Ten brackets a year are needed to link a robot's shoulder pitch servo to its arm, the same piece for left and right. Its datum is the centre of the pitch horn's face: 28 mm across, eight M2.5 threads on a 22 mm circle, hub 8 mm wide and 2 high. The arm's roll axis crosses 39 mm out, parallel to that face, and the arm ends at two flat faces 30.75 mm to either side of the datum: in front a 40 mm driven ring with four M2.5 threads on a 32 mm circle, which can slide 0.5 mm inward if the fork is tight, behind a 28 mm idler disc with eight on a 22 mm circle and a cap 7.6 mm wide that stands out 2 mm. The finished arm must slide in from outside, its cable is tied to the front, and either servo can stall at 7.3 N m.

Two parallel faces and a base make a U, which one laser-cut and folded sheet gives without tooling. I choose aluminium 5052-H32, 3 mm thick with a 4 mm inside radius, because it bends without cracking.

Roll torque enters at the front cheek only and twists the 34 mm web on its way to the horn: 3 x 7,300 / (34 x 3²) = 72 MPa. In 2 mm sheet it would be 161, above the roughly 110 at which this alloy yields in shear.

The front cheek ends in a 42 mm disc that backs the whole ring. The rear cheek stops at the roll axis, with half a hole for the idler's cap, so the arm slides in; four screws in the half of the disc next to the web hold it. Tie holes on both edges of the front cheek let the same piece serve left and right.

The part in OpenSCAD (millimetres):

```openscad
// Shoulder fork; the pitch horn's face is z = 0, z points outward from the robot and x to its front.

$fn = 96;
eps = 0.01;

SHOULDER_OUT = 39;
M25_CLEAR = 2.7;
TIE_HOLE = 3.2;
HORN_D = 28;
HORN_CIRCLE = 22;
HUB_CLEAR = 8.2;

MX64_THICKNESS = 41;
FORK_T = 3;
BEND_R = 4;
ARM_HALF = MX64_THICKNESS / 2 + 3;
// the driven ring's elastic mount; it slides along the roll axis, and so takes up the fork's error
ELASTIC_D = 40;
ELASTIC_T = 12;
ELASTIC_CIRCLE = 32;
ELASTIC_PLAY = 0.5;
RING_T = 2;
ELASTIC_ROOM = ELASTIC_PLAY + ELASTIC_T + RING_T;
SHOULDER_SPAN = 2 * ARM_HALF + ELASTIC_ROOM;
SHOULDER_W = 34;
SHOULDER_TIE = [13, 17.6];

EIGHT = [0 : 45 : 315];
HALF_FOUR = [202.5, 247.5, 292.5, 337.5];  // a cheek that ends at the axis
ELASTIC_HOLES = [45 : 90 : 315];

half = SHOULDER_W / 2;
root = BEND_R + FORK_T;
reach = SHOULDER_SPAN / 2 + FORK_T + 1;
top = SHOULDER_OUT + ELASTIC_D;  // clear of both cheeks

module ring(d, angles, hole) {
    for (a = angles)
        rotate(a) translate([d / 2, 0]) circle(d = hole);
}

module horn_holes(pattern = EIGHT) {
    circle(d = HUB_CLEAR);
    ring(HORN_CIRCLE, pattern, M25_CLEAR);
}

// A U with round lower corners, in (x, z).
module trough(r, height) {
    centre = SHOULDER_SPAN / 2 - BEND_R;
    hull() {
        for (s = [-1, 1])
            translate([s * centre, root]) circle(r);
        translate([-centre - r, root])
            square([2 * (centre + r), height - root]);
    }
}

// The bent sheet, before its cheeks are cut to shape.
module sheet() {
    rotate([90, 0, 0])
        linear_extrude(2 * ELASTIC_D, center = true)
            difference() {
                trough(root, top);
                trough(BEND_R, top + 1);
            }
}

// The cheeks are drawn in (y, z).
module driven() {
    difference() {
        union() {
            translate([-half, -1]) square([SHOULDER_W, SHOULDER_OUT + 1]);
            translate([0, SHOULDER_OUT]) circle(d = ELASTIC_D + 2);
        }
        translate([0, SHOULDER_OUT]) {
            ring(ELASTIC_CIRCLE, ELASTIC_HOLES, M25_CLEAR);
            circle(d = HUB_CLEAR);
        }
        for (s = [-1, 1], z = [-3, 3])
            translate([s * SHOULDER_TIE[0], SHOULDER_TIE[1] + z])
                circle(d = TIE_HOLE);
    }
}

module idle() {
    difference() {
        polygon([
            [half, -1], [half, root],
            [HORN_D / 2, root + 6], [HORN_D / 2, SHOULDER_OUT],
            [-HORN_D / 2, SHOULDER_OUT], [-HORN_D / 2, root + 6],
            [-half, root], [-half, -1]
        ]);
        translate([0, SHOULDER_OUT]) horn_holes(HALF_FOUR);
    }
}

// A sheet U: the web lies on z = 0, and the cheeks stand at +x and -x.
difference() {
    intersection() {
        sheet();
        union() {
            translate([-eps, 0, 0])
                rotate([90, 0, 90]) linear_extrude(reach + eps) driven();
            translate([-reach, 0, 0])
                rotate([90, 0, 90]) linear_extrude(reach + eps) idle();
        }
    }
    translate([0, 0, -1])
        linear_extrude(FORK_T + 2) horn_holes();
}
```
